- Folding link between a fuse tube and its hinge bracket. It carries 100 A.
- Datum: hinge axis. x runs up the closed tube, z toward it.
- Bracket: cheeks 50 mm apart inside, 3 mm thick, with 14.8 mm eyes entered along x by 12 mm slots. The carrier may lift out only near 145° of swing, which turns x toward z.
- Bracket's back: a flat face 65.7 mm from the axis, its normal 23.7° below x. It must stop recoil within 1 mm.
- Tube pivot: bush 10 mm in diameter, 11.4 mm long, at (34, 8).
- Contact fingers: 44 mm wide with a 17 mm central gap, meeting a round heel 12 mm in diameter at (54, -4).
- Release lever: 5 mm pin at (-17, 7), turning 50° between stops.
- Link tail: up to 5 mm, clamped from below at (15, -15) by an M6 screw and 20 mm washer.
- A rubber buffer sits between this part and the tube.
- Hook stick: needs a 20 mm hole.
- 2,000 a year, outdoors.

Bosses, trunnions, an eye and stops point several ways around one thin web, so I investment cast it in brass, which also carries the current. Bores and the tail thread are machined afterwards.

The web is 10 mm thick and passes through the 17 mm gap between the fingers. The trunnions are 14 mm, with flats 10 mm apart set for 145°, and pass the 12 mm slots only within 13° of that swing. Between the cheeks an 18 mm hub, 49 mm long, leaves 0.5 mm a side, and its chamfered ends lead it in. The heel is 47 mm long, so every finger lies on it.

The pivot boss is 10.8 mm long on an 11.4 mm bush, which leaves 0.6 mm of side play. The lifting eye at (45, -19) has a 22 mm bore and a 33 mm rim. That rim takes the recoil on the bracket's back, 0.3 mm away when the trunnions are centred in their eyes. But the fingers press the trunnions 0.4 mm further from the back, so recoil runs 0.7 mm, within the 1 mm limit. With a 32 mm rim it would run 1.2 mm and miss the limit by 0.2 mm. Two small lugs stop the release lever, and a dovetail groove in the top edge holds the buffer.

The part in CadQuery (millimetres):

```python
"""Toggle."""

import cadquery as cq

LEAF_W = 44
COLLAR_GAP = 12
DRAW = 0.6  # the pivot's bolt draws in the legs of the tube's collar by this much, until they bear on the bush
PIVOT_AT, HEEL_AT, FLIP_AT = (34, 8), (54, -4), (-17, 7)
TOGGLE_T, TRUNNION_D, TRUNNION_L, HUB_D, HUB_L, HEEL_D, BUSH_D, SIDE_PLAY = 10, 14, 68, 18, 49, 12, 10, 0.6
TRUNNION_FLATS, LIFT_OUT = 10, 145  # the flats pass the slots only within 13 degrees of this swing
LIFT_AT, LIFT_D, LIFT_BORE = (45, -19), 33, 22  # eye for the hook stick; in recoil its rim bears on the bracket's back
BUFFER_AT = (20, 9.5)
DOVETAIL = [(-2.5, 0), (-3.5, -3), (3.5, -3), (2.5, 0)]
TAIL_AT = (15, -15)
TAIL_DEPTH = 17
CUP_D = 20
FLIP_T = 1.5
FLIP_BACK = 9
FLIP_HEEL = 6
FLIP_LEAN = 14
PIN_D = 5
FLIP = 50
BUSH_L = COLLAR_GAP - DRAW
BOSS_L = BUSH_L - SIDE_PLAY


def at(point, y=0):
    return (point[0], y, point[1])


def outline(*corners):
    """Polygon of corners (x, y) or (x, y, radius)."""
    points = [c[:2] for c in corners]
    shape = cq.Sketch().polygon(points + points[:1])
    for x, y, radius in (c for c in corners if len(c) == 3):
        shape = shape.vertices(cq.selectors.NearestToPointSelector((x, y, 0))).fillet(radius).reset()
    return shape


def toggle_web():
    """Side view of the toggle, with the lifting eye and the buffer's dovetail."""
    return (
        outline((FLIP_AT[0], 2), (0, TAIL_AT[1], 8), (LIFT_AT[0], TAIL_AT[1]), HEEL_AT, (42, BUFFER_AT[1]), (FLIP_AT[0], BUFFER_AT[1]))
        .push([PIVOT_AT])
        .circle(0.8 * BUSH_D)
        .reset()
        .push([LIFT_AT])
        .circle(LIFT_D / 2)
        .circle(LIFT_BORE / 2, mode="s")
        .reset()
        .push([BUFFER_AT])
        .polygon(DOVETAIL + DOVETAIL[:1], mode="s")
        .reset()
    )


def cross_pin(place, d, length):
    """Cylinder across the toggle, centred on its middle plane."""
    return cq.Workplane("XZ", origin=at(place)).cylinder(length, d / 2)


raw = False

trunnion = cq.Sketch().circle(TRUNNION_D / 2).rect(2 * TRUNNION_D, TRUNNION_FLATS, angle=-LIFT_OUT, mode="i")
toggle = cq.Workplane("XZ").placeSketch(trunnion).extrude(TRUNNION_L / 2, both=True)

for place, d, length in (((0, 0), HUB_D, HUB_L), (HEEL_AT, HEEL_D, LEAF_W + 3)):
    toggle = toggle.union(cross_pin(place, d, length).edges("%CIRCLE").chamfer(d / 10))  # lead-in between the cheeks

toggle = toggle.union(cq.Workplane("XZ").placeSketch(toggle_web()).extrude(TOGGLE_T / 2, both=True))

# the release lever's two stops
for angle, stop in (
    (-FLIP_LEAN, outline((FLIP_T - FLIP_BACK, 4), (0, 0), (-2, 14, 2), (FLIP_T - FLIP_BACK, 14, 1))),
    (FLIP - FLIP_LEAN, outline((-FLIP_BACK - 1, -FLIP_HEEL), (-FLIP_BACK - 1, -FLIP_HEEL - 4, 2), (2, -24), (4, -FLIP_HEEL))),
):
    toggle = toggle.union(
        cq.Workplane("XZ", origin=at(FLIP_AT))
        .transformed(rotate=(0, 0, angle))
        .placeSketch(stop)
        .extrude(4, both=True)
    )

for place, d in ((PIVOT_AT, 1.5 * BUSH_D), (FLIP_AT, PIN_D + 6)):
    toggle = toggle.union(cross_pin(place, d, BOSS_L))

# seat for the link's tail
toggle = toggle.union(
    cq.Workplane("XY", origin=at(TAIL_AT)).circle(CUP_D / 2).workplane(offset=6).circle(CUP_D / 2 - 2).loft()
)

if not raw:
    toggle = toggle.cut(cross_pin(PIVOT_AT, BUSH_D, 2 * TRUNNION_L))
    toggle = toggle.cut(cross_pin(FLIP_AT, PIN_D, 2 * TRUNNION_L))
    toggle = toggle.cut(cq.Workplane("XY", origin=at(TAIL_AT)).circle(3).extrude(TAIL_DEPTH))  # M6

result = toggle
```
